- Joins a NEMA 17 motor in line to a vertical ball-screw slide, around their coupling.
- Datum: bearing block's outer face, screw axis; "up" is toward the slide's open side.
- Block: four M4 screws come through it at ±22 across, ±9 up, and reach 10 beyond its face.
- The bearings' clamp ring, 24 diameter, stands 2 proud, counting the shim on its outer end, which is nominally 0.2 and chosen at assembly; this part must centre on the ring and press it home.
- Coupling: 16 diameter, from 2.5 to 18.5; its set screw at 15.5 is tightened last, from above.
- Motor: pilot 22 x 2, M3 threads 4.5 deep on a 31 square, 0.42 N m, 0.41 kg with its brake.
- A cover, 54 x 44 inside with corners cut by 3.8, slides over. Ribs 6.4 high reach in to 22 from the axis on both sides. One M3 screw a side, at 17, 11 up.
- 150 a year.

Coupling and pilot set the length: 18.5 + 2 = 20.5 mm, so I make it 21. The screw and the motor's shaft must line up, so the part is milled from 6061 plate, and the ring's 24 mm seat and the motor's 22.05 mm bore are cut in one set-up. The ring's seat is 2 mm deep, which only just meets the ring and its nominal shim. So the shim is chosen to hold this part a few hundredths of a millimetre off the block; drawing up the four M4 screws closes that gap and clamps the bearings.

The bore runs right through and leaves 3 mm round the coupling. A 5.5 mm hole from above lets a key reach the set screw on the motor's shaft.

The motor's screws enter from the block's side. Their heads are sunk 9 mm, so a 16 mm screw enters the motor by 4 and doesn't bottom. The outline is 53.6 x 43.6 mm, 0.2 inside the cover all round, with a notch on each side for its ribs. The cover's two screws have M3 threads 5.5 mm deep.

The model, in CadQuery:

```python
"""Motor mount. Along x from the bearing block, about the screw's axis."""

import cadquery as cq

SIDES = (-1, 1)
PITCH = {2.5: 0.45, 3: 0.5, 4: 0.7, 5: 0.8, 6: 1, 8: 1.25, 20: 1.5}  # ISO metric; M20 fine, for cable glands
CLEAR = {2.5: 2.9, 3: 3.4, 4: 4.5, 5: 5.5, 6: 6.6, 8: 9}  # ISO 273 medium
SINK = {2.5: 5, 3: 6, 4: 7.5, 5: 9.5, 6: 11, 8: 14}  # counterbores for ISO 4762
LEAD_IN = 0.4
SLIDE_W = 58
SLIDE_H = 48
SLIDE_WALL = 2
CORE_W = SLIDE_W - 2 * SLIDE_WALL
SCREW_Z = 33
RING_D = 24
RING_OUT = 2
DRIVE_BOLTS = [(s * 22, SCREW_Z + t * 9) for s in SIDES for t in SIDES]
MOTOR_PILOT = 22
MOTOR_HOLES = [(s * 15.5, t * 15.5) for s in SIDES for t in SIDES]
COUPLING_L = 16
COUPLING_X = 2.5
MOUNT_L = 21
COUPLING_SCREWS = (3, COUPLING_L - 3)
HOOD_EDGE = 5
HOOD_SCREW = (17, 11)


def tap(part, face, points, m, depth):
    """Blind threads, drilled three pitches deeper."""
    part = part.copyWorkplane(face).pushPoints(points).hole(m, depth)
    return part.copyWorkplane(face).pushPoints(points).hole(round(m - PITCH[m], 2), depth + 3 * PITCH[m])


side = CORE_W / 2 - 0.2
inset = SLIDE_WALL + 0.2
mount = (
    cq.Workplane("YZ")
    .rect(SLIDE_W - 2 * inset, SLIDE_H - 2 * inset)
    .extrude(MOUNT_L)
    .edges("|X")
    .chamfer(HOOD_EDGE - 0.6 * inset)
)

# for the cover's screw ribs
ribs = (
    cq.Workplane("YZ")
    .pushPoints([(s * side, 0) for s in SIDES])
    .rect(12, 9)
    .extrude(MOUNT_L)
    .edges("|X")
    .fillet(4.4)
)
mount = mount.cut(ribs)

# seats for the ring and the NEMA 17 pilot, each with a lead-in
ring_r = RING_D / 2
pilot_r = (MOTOR_PILOT + 0.05) / 2
seats = (
    cq.Workplane("XY")
    .polyline([
        (0, 0),
        (0, ring_r + LEAD_IN),
        (LEAD_IN, ring_r),
        (RING_OUT, ring_r),
        (RING_OUT, pilot_r),
        (MOUNT_L - LEAD_IN, pilot_r),
        (MOUNT_L, pilot_r + LEAD_IN),
        (MOUNT_L, 0),
    ])
    .close()
    .revolve(360, (0, 0), (1, 0))
)
mount = mount.cut(seats)

left = cq.Workplane(cq.Plane(origin=(0, 0, 0), xDir=(0, 1, 0), normal=(-1, 0, 0)))
mount = mount.copyWorkplane(left).pushPoints(MOTOR_HOLES).cboreHole(CLEAR[3], SINK[3], MOUNT_L - 12)
mount = tap(mount, left, [(y, z - SCREW_Z) for y, z in DRIVE_BOLTS], 4, 11.5)

# for the coupling's key
top = cq.Workplane("XY", origin=(COUPLING_X + COUPLING_SCREWS[1], 0, SLIDE_H / 2))
mount = mount.copyWorkplane(top).hole(5.5, SLIDE_H / 2)

for s in SIDES:
    flank = cq.Workplane(cq.Plane(origin=(HOOD_SCREW[0], s * side, HOOD_SCREW[1]), xDir=(1, 0, 0), normal=(0, s, 0)))
    mount = tap(mount, flank, [(0, 0)], 3, 5.5)

result = mount
```
